An operator pulls a robot's forearm out by hand, up to 125 mm, and this part guides the sliding tube at the forearm's mouth. It lies in a milled pocket 39 mm long, 38 mm wide and 29 mm deep, with 5.5 mm corners and both ends open over 34 mm, closed by a flat cover. The anodised tube, 30 × 25 mm with 5 mm corners before its faces are milled to 29.4 mm wide and 24.4 mm deep, runs centrally along the pocket. Through the cover side a clamp shoe, 26 × 20 mm with 5.2 mm corners, must reach the tube, centred 21 mm from the inner end. At full reach 45 N m bends the tube across its 29.4 mm side, and buttons standing 2.2 mm proud of the tube stop against the inner end. Rain and dust occur; 60 are made a year.

Sliding by hand calls for acetal on the anodised tube. One block, milled to fill the pocket, needs no screws: the pocket's sides and end shoulders and the cover hold it.

The block is 39 × 37.9 × 28.9 mm, with 5.6 mm corners that clear those of the pocket. Its opening is 29.6 × 24.6 mm, which gives the tube 0.1 mm a side. That leaves walls of 4.15 mm at the sides that carry the arm's weight and 2.15 mm at the other two.

In the pocket's depth the block has 0.1 mm of play, half at the cover side and half at the side opposite. Warmed by 30 K, acetal outgrows the aluminium forearm by 0.08 mm over 29 mm, so a block of the full 29 mm would push the cover off its seat. Only 0.02 mm is then left, so 28.9 mm is the most that the block may measure.

With 0.1 mm of play a side, the tube tilts and bears only near the two ends. The flat width is about 17.6 mm. The block's corners thin the side walls from 4.15 mm to nothing over the last 5.6 mm at each end, so only the 27.8 mm between them is counted. At a modulus of 2.8 GPa the walls give way until some 5.2 mm at each end of that length carries. The two forces then lie 24.3 mm apart, so 45 N m makes each 1.85 kN. The edge pressure is 2F / (b a) = 2 × 1850 / (17.6 × 5.2) = 40 MPa, under two thirds of the 65 MPa or so at which acetal yields.

A window of 26.6 × 20.6 mm goes through the cover-side wall, so the shoe clamps the tube itself and not the plastic. The opening is small enough for the buttons to catch 2.1 mm of the inner end.

The model, in CadQuery:

```python
"""Guide bush. x runs outward along the tube from the elbow's axis, so the inner end is at x = 117; the cover's seat is z = 0."""

import cadquery as cq

FORE_ROOM = 29
SLIDE_H = 30
SLIDE_W = 25
BUSH_FROM = 117
BUSH_TO = 156
CLAMP_AT = 138
SKIM = 0.3


def slide_section(grow, r):
    return (
        cq.Workplane("YZ", origin=(BUSH_FROM, 0, FORE_ROOM / 2))
        .rect(SLIDE_H + 2 * grow, SLIDE_W + 2 * grow)
        .extrude(BUSH_TO - BUSH_FROM)
        .edges("|X")
        .fillet(r)
    )


def shoe_outline(play=0):
    return (
        cq.Workplane("XY", origin=(CLAMP_AT, 0, 0))
        .rect(26 + 2 * play, 20 + 2 * play)
        .extrude(3)
        .edges("|Z")
        .fillet(5.2 + play)
    )


result = (
    cq.Workplane("XY", origin=((BUSH_FROM + BUSH_TO) / 2, 0, 0.05))
    .rect(BUSH_TO - BUSH_FROM, SLIDE_H + 2 * 3.95)
    .extrude(FORE_ROOM - 2 * 0.05)  # a warm block must not lift the cover
    .edges("|Z")
    .fillet(5.6)
    .cut(slide_section(0.1 - SKIM, 3.5))
    .cut(shoe_outline(0.3))
)
```
